A machine column stands on a hollow floor beam that is too large to mill, and needs a true seat under each end of its foot: 960 seats a year. The beam's top is flat for 300 mm across, with a wall of only 5 or 6 mm. The foot's underside is 12.5 mm above it, including a nominal 1 mm levelling shim, 40 x 48 mm, centred on each screw. Taking the point midway between the two M16 screws as datum, they lie 130 mm to each side, a 10 mm dowel lies 138 mm to one side and 40 mm inboard, and the foot ends 25 mm outboard. At half of the seats the beam's wall ends too, 19 mm outboard, at a 6 mm end cap whose top lies 2 mm lower. Drive torque can pull each screw with 2.5 kN.

Facing a small plate before it is welded on gives a true seat without putting the whole frame on a mill. The pad is laser-cut from S235, tumbled and faced to 11.5 mm, which with the 1 mm shim makes up the 12.5 mm under the foot.

The beam's wall alone is too thin for an M16 thread. Pad and wall are tapped as one after welding, which gives at least 11.5 + 5 = 16.5 mm of thread, about one diameter.

The pad is 300 mm wide, the whole flat of the beam, and 90 mm long. It reaches 24 mm outboard of the screws, enough for half a shim and still under the foot, and 66 mm inboard, which leaves 26 mm beyond the dowel's centre. At a beam's end its last 5 mm stand out over the end cap, so there it is welded along its other three edges. The dowel hole is reamed through foot and pad together once the column is aligned.

The model, in build123d:

```python
"""Column pad. The origin lies midway between its two threads."""

from build123d import *

SKIM = 0.5  # ground off the seating face of a plate
SIDES = (-1, 1)
DOWEL_D = 10
FRAME_H = 150
FOOT_T = 20 - SKIM
FOOT_BOLT_X = 130
FOOT_BOLT_Y = 250
FOOT_DOWEL_X, FOOT_DOWEL_Y = 138, 210  # far enough from the column's wall for an angle drill
COLUMN_Z = 182
FOOT_Z = COLUMN_Z - FOOT_T
SHIM_T = 1
COLUMN_PAD_W, COLUMN_PAD_L, COLUMN_PAD_T = 300, 90, FOOT_Z - SHIM_T - FRAME_H
COLUMN_PAD_OUT = 24  # from the screws to the pad's outer edge
PAD_BOLTS, PAD_DOWEL = [(side * FOOT_BOLT_X, 0) for side in SIDES], (FOOT_DOWEL_X, FOOT_DOWEL_Y - FOOT_BOLT_Y)


def holes(points, diameter):
    """Through holes along z in the piece that is being built."""
    with Locations(*points):
        Hole(diameter / 2)


with BuildPart() as pad:
    with BuildSketch():
        with Locations((0, COLUMN_PAD_OUT - COLUMN_PAD_L / 2)):
            RectangleRounded(COLUMN_PAD_W, COLUMN_PAD_L, 8)
    extrude(amount=COLUMN_PAD_T)
    holes(PAD_BOLTS, 16)
    holes([PAD_DOWEL], DOWEL_D)

result = pad.part
```
